Two small wheels let a toy dog's hind paws follow as the front ones push, both forward and backward. They must turn freely under about 0.3 N each, without bearings or grease, on a floor that may be dusty.

From the axle's middle: the axle is a moulded ABS boss, 4.4 to 4.5 across where the wheel runs. The slot in the paw is 3.4 wide and 19.2 long, and the sole reaches 8.3 below the axis. The dog's floor lies 9 below the axis when the leg is upright. A child may press the paw down with 70 N.

We'll need 400,000 a year.

With the floor 9 below the axle, the wheel is 18 across. It clears the slot's ends by 0.6 and stands 0.7 out of the sole.

Acetal runs dry on ABS with little friction. At a coefficient of 0.3, the bore of 4.6 resists at the rim with 0.3 × 2.3/9 = 0.08 of the load, so the wheel rolls and doesn't skid. The hub is the full 3 mm wide, and 70 N on it gives 70/(4.4 × 3) = 5 MPa. The 3.4 slot leaves 0.4 of side play, which lets dust through.

Between hub and rim the web is only 1.4 thick. That saves material and keeps thick sections from sinking. The rim is 1.6 deep, with its outer corners rounded by 0.5.

The mould parts in the web, and a pin gate feeds the web beside the hub. So no stub stands on the hub's faces. The rim fills from the gate's side first, and closes in a weld line opposite.

CAD program (build123d, mm):

```python
"""Roller."""

from build123d import *

BOSS_D = 4.4
WHEEL_WIDE = 3
ROLLER_D = 18
ROLLER_WEB = 1.4
RUN_PLAY = 0.2

r, bore, half = ROLLER_D / 2, (BOSS_D + RUN_PLAY) / 2, WHEEL_WIDE / 2
with BuildPart() as roller:
    with BuildSketch(Plane.XZ) as section:
        side = [(bore, half), (bore + 1.2, half), (bore + 1.4, ROLLER_WEB / 2), (r - 1.8, ROLLER_WEB / 2), (r - 1.6, half), (r, half)]
        Polygon(*[(x, -z) for x, z in side], *side[::-1], align=None)
        fillet(section.vertices().group_by(Axis.X)[-1], 0.5)
    revolve(axis=Axis.Z)

result = roller.part
```
